A toy's left arm swings sideways by about 12 degrees to hit a drum, driven by a pin on its leg. This part links the two. Take as datum the arm's upright hinge pin, 2.0 mm in diameter, at mid-height between two lugs whose inner faces are 8.2 mm apart. The arm's 0.3 mm steel plate is 5.1 mm outboard. The driving pin, 1.5 mm in diameter, points outboard, 8.2 mm below the datum, and its tip is 1.1 mm inboard of the hinge's axis. It comes from the leg, whose nearest surface is 9.2 mm inboard, and moves 0.68 mm each way fore and aft and 1.2 mm each way up and down. The part goes in through a window 6.6 mm wide. A finger on the hand brings 16 N mm. 50,000 a year, two to three strokes a second.

The stroke fixes the lever: 0.68 mm at the pin has to give 6 degrees each way, so the pin is caught 0.68 / sin 5.9° = 6.6 mm inboard of the hinge. That leaves the leg clear.

I fold the rocker from 0.5 mm DC01, zinc-plated, in a progressive die. A back 5 mm wide lies on the arm plate, and two ears take the hinge pin in 2.1 mm holes. Over the ears it is 8 mm high, which leaves 0.1 mm at each lug.

The lower ear runs on inboard and is folded down to the pin. Its upright slot is 1.65 mm wide, so only fore-and-aft motion passes on, and long enough for the 2.4 mm of rise.

At the slot the finger's load is 16 / 6.6 = 2.4 N. Acting up to 5.6 mm below the ear, it twists the two 1.45 mm strips beside the hinge hole at 13.4 / (0.265 × 2.9 × 0.5²) = 70 MPa. The softest DC01 yields in shear at about 140 / √3 = 81 MPa, so the sheet holds, but with little to spare. Two 3 mm tabs on the back pass through the arm plate and are bent over.

CAD program (CadQuery, mm):

```python
"""Rocker. Its back (z = 0) is tabbed to the left arm plate; y is up, z points outboard, and the datum on the hinge pin is at z = -5.1. Two ears take the hinge pin; the lower runs on, and is folded down to the leg's pin."""

from math import sqrt
import cadquery as cq

MODULE = 0.3
MAIN_TEETH = 56
CRANK_TEETH = 10
IDLER_TEETH = 20
MESH_IN = 0.06  # arbor and crankshaft stand closer by about the play of their pivots
CRANK = (0, 21.0)
THROW = 1.2
ARBOR_Y = 3.3
ARBOR = (ARBOR_Y, CRANK[1] + sqrt((MODULE * (MAIN_TEETH + CRANK_TEETH) / 2 - MESH_IN) ** 2 - ARBOR_Y**2))
SHOULDER = (0, ARBOR[1] + sqrt((MODULE * (MAIN_TEETH + IDLER_TEETH) / 2) ** 2 - ARBOR_Y**2))
ARM_PIN = {1: (0, 12.0), -1: (-2.8, 16.5)}  # on the leg, from the crank pin
ARM_X = 22.0
ARM_PLATE_T = 0.3
ARM_SEAT = ARM_X - ARM_PLATE_T
HINGE_X = 16.6
HINGE_HOLE = 2.1
ROCKER_T, ROCKER_W, ROCKER_H, ROCKER_EAR = 0.5, 5.0, 8.0, 1.9
ROCKER_X, ROCKER_SLOT_W, ROCKER_TAB_W = 10.0, 1.65, 3.0  # ROCKER_X: its slotted end, which sets the arm's stroke
ROCKER_R = 0.25  # of its folds
ROCKER_TAB_AT = ROCKER_W / 2 + ROCKER_R + ROCKER_T / 2


def band(workplane, points, t, r):
    """Section of a sheet t thick whose middle runs through points; r is the inside radius of its square folds."""
    points = [cq.Vector(*p) for p in points]
    back = r + t / 2
    section, last = workplane, None
    # out along one side of the sheet, and home along the other
    for path in (points, points[::-1]):
        ways = [(b - a).normalized() for a, b in zip(path, path[1:])]
        left = [cq.Vector(-w.y, w.x) * (t / 2) for w in ways]
        first = path[0] + left[0]
        section = section.moveTo(first.x, first.y) if last is None else section.lineTo(first.x, first.y)
        last = first
        for k, corner in enumerate(path[1:-1]):
            start, end = corner - ways[k] * back + left[k], corner + ways[k + 1] * back + left[k + 1]
            center = corner + (ways[k + 1] - ways[k]) * back
            mid = center + (corner - center).normalized() * (start - center).Length
            if (start - last).Length > 1e-6:
                section = section.lineTo(start.x, start.y)
            section = section.threePointArc((mid.x, mid.y), (end.x, end.y))
            last = end
        end = path[-1] + left[-1]
        if (end - last).Length > 1e-6:
            section = section.lineTo(end.x, end.y)
        last = end
    return section.close()


ear, hinge, end = (ROCKER_H - ROCKER_T) / 2, HINGE_X - ARM_SEAT, ROCKER_X - ARM_SEAT
pin = CRANK[1] + ARM_PIN[1][1] - SHOULDER[1]
run = [(ear, hinge - ROCKER_EAR), (ear, -ROCKER_T / 2), (-ear, -ROCKER_T / 2), (-ear, end), (pin - THROW - 1.9, end)]
rocker = band(cq.Workplane("YZ"), run, ROCKER_T, ROCKER_R).extrude(ROCKER_W / 2, both=True)

# hinge pin
rocker = rocker.cut(cq.Workplane("XZ", origin=(0, 0, hinge)).circle(HINGE_HOLE / 2).extrude(ROCKER_H, both=True))

# slot for the leg's pin
rocker = rocker.cut(
    cq.Workplane("XY", origin=(0, pin, end))
    .slot2D(2 * THROW + 0.2 + ROCKER_SLOT_W, ROCKER_SLOT_W, 90)
    .extrude(ROCKER_T, both=True)
)

# tabs to the arm plate
out, deep = ROCKER_TAB_AT - ROCKER_W / 2, ROCKER_T + ARM_PLATE_T
tab = band(
    cq.Workplane("XZ", origin=(ROCKER_W / 2, 0, -ROCKER_T / 2)),
    [(0, 0), (out, 0), (out, deep), (out + 2, deep)],
    ROCKER_T,
    ROCKER_R,
).extrude(ROCKER_TAB_W / 2, both=True)
rocker = rocker.union(tab).union(tab.mirror("YZ"))

result = rocker
```
